- Sits on the piston of an air spring, clamps the diaphragm's inner edge, and carries a pendulum on which a quarter of a granite machine hangs: 7,350 N.
- Datum: the piston's top land, radius 39 to 62. The diaphragm, squeezed level with it, continues to radius 81.
- Piston: a well of radius 39 with its floor 90.6 below the land, partly filled with silicone oil; three M6 threads on radius 52.
- Pendulum: a post of diameter 20 that sways 4 each way, and three ropes on radius 25. Rope ends are 8 thick, heads 13 across flats. From under the heads to the foot's underside is 99.6; the foot must hang 3 above the well's floor.
- A fixed ring above has a bore of radius 72 between heights 12 and 19.4. It must guide the piston over ±4 and stop it after 4 upward.
- A plate hangs over everything at 24.4.
- 48 a year.

The ropes fix the height of the hub. For the foot to hang 3 mm above the floor, their heads must sit 99.6 - 87.6 = 12 mm above the land. That thickness is also strong enough: 7,350 N acting 14 mm inside the land's edge bends it with about 18 N/mm² on average.

The weight presses the disc down on the piston while the air presses the piston up. Three M6 screws are therefore enough to clamp the rubber, and they sit between the ropes with their heads sunk. A 3 mm spigot in the well centres the disc.

The bore has a radius of 15, which leaves 1 mm round the post at full sway. The rim is 8 mm high and meets the fixed ring after 4 mm. Inside it a collar of radius 71 rises to 20 mm, so it is still in the ring's bore when the piston is 4 mm down.

All this is round, so it is turned from a slice of 6061 bar and only the holes are drilled on the mill.

CAD program (OpenSCAD, mm):

```openscad
// Piston disc. Clamps the diaphragm on the piston and carries the pendulum's ropes; its collar runs in the clamp ring.

$fn = 192;

CLEAR_M6 = 6.6;
COUNTERBORE_M6 = 11;
PISTON_R = 81;
PISTON_RIM = 8;
PISTON_SCREW_R = 52;
WELL_R = 39;
HUB_T = 12;
GUIDE_R = [63, 71];
GUIDE_TOP = 20;
ROPE_R = 25;
PENDULUM_D = 20;
SWAY = 4;
eps = 0.01;

bore = PENDULUM_D / 2 + SWAY + 1;
spigot = WELL_R - 0.1;
inner = GUIDE_R[0];
outer = GUIDE_R[1];

module circle_of(count, r, start = 0) {
    for (k = [0 : count - 1])
        rotate([0, 0, (k + start) * 360 / count])
            translate([r, 0, 0])
                children();
}

// A hole from the hub's top face down to z = bottom, open at the top.
module hole(d, bottom) {
    translate([0, 0, bottom])
        cylinder(d = d, h = HUB_T - bottom + eps);
}

module counterbored(seat) {
    hole(COUNTERBORE_M6, HUB_T - seat);
    hole(CLEAR_M6, -eps);
}

difference() {
    // A profile of (radius, z), revolved about z.
    rotate_extrude()
        polygon([
            [bore, -3], [spigot, -3], [spigot, 0],
            [PISTON_R - 1, 0], [PISTON_R, 1], [PISTON_R, PISTON_RIM],
            [outer, PISTON_RIM], [outer, GUIDE_TOP - 1], [outer - 1, GUIDE_TOP],
            [inner, GUIDE_TOP], [inner, HUB_T], [bore, HUB_T]
        ]);

    // piston screws
    circle_of(3, PISTON_SCREW_R, 0.5)
        counterbored(6.5);

    // ropes
    circle_of(3, ROPE_R)
        hole(8.5, -3 - eps);
}
```
